At the bottom of a steel antenna mast, one horizontal bar gathers three posts and passes their load to a steel foot plate 6.35 mm thick.

From the vehicle's mid-line: two posts, 38.1 mm square, stand on it at x = ±119, and one of 31.75 mm square at x = 0. They are hollow and closed at the top. Their lower ends are 38.1 mm above the foot plate. The plate supports the bar over 414 mm, and the hull below is 420 mm wide, which nothing at this height should exceed.

If someone pulls at the mast until the vehicle tips, the posts bring 183 N m fore and aft, or 81 N m sideways. The finished mast goes through a paint oven, so no hollow in it may be sealed. Open ends must not show. Annual need: 60.

The wide posts are 38.1 mm square and the gap under them is 38.1 mm, so the same size of square tube fits: its faces lie flush with the posts and can be welded all round. I use S235 with a 1.6 mm wall, sawn to 414 mm to match the plate. That stays 3 mm inside the hull on each side.

Sideways, 81 N m over posts 238 mm apart is 340 N up on one and down on the other. The bar is welded along the plate, so it hardly bends; it spreads these forces.

The posts would be sealed once welded. Three 6 mm holes in the top wall, at x = -119, 0 and 119, open each of them into the bar, whose ends stay open in the oven. Plastic plugs close the ends afterwards. The bar therefore needs only two square cuts and three drilled holes.

The part in FreeCAD (millimetres):

```python
"""Foot bar."""

import FreeCAD as App
import Part
from FreeCAD import Vector

TUBE, TUBE_WALL, TUBE_R = 38.1, 1.6, 3
UPRIGHT_X = 119
FOOT_BAR_L = 414
VENT_D = 6
UP = Vector(0, 0, 1)


def rounded_bar(size, length, radius):
    bar = Part.makeBox(length, size, size, Vector(-length / 2, -size / 2, -size / 2))
    long_edges = [e for e in bar.Edges if e.BoundBox.XLength > length / 2]
    return bar.makeFillet(radius, long_edges)


def square_tube(size, length):
    """Along x, about its middle."""
    outer = rounded_bar(size, length, TUBE_R)
    inner = rounded_bar(size - 2 * TUBE_WALL, length, TUBE_R - TUBE_WALL)
    return outer.cut(inner)


size = TUBE
length = FOOT_BAR_L

tube = square_tube(size, length)
# Vents
for x in (-UPRIGHT_X, 0, UPRIGHT_X):
    tube = tube.cut(Part.makeCylinder(VENT_D / 2, size, Vector(x, 0, 0), UP))

result = tube
Part.show(result)
```
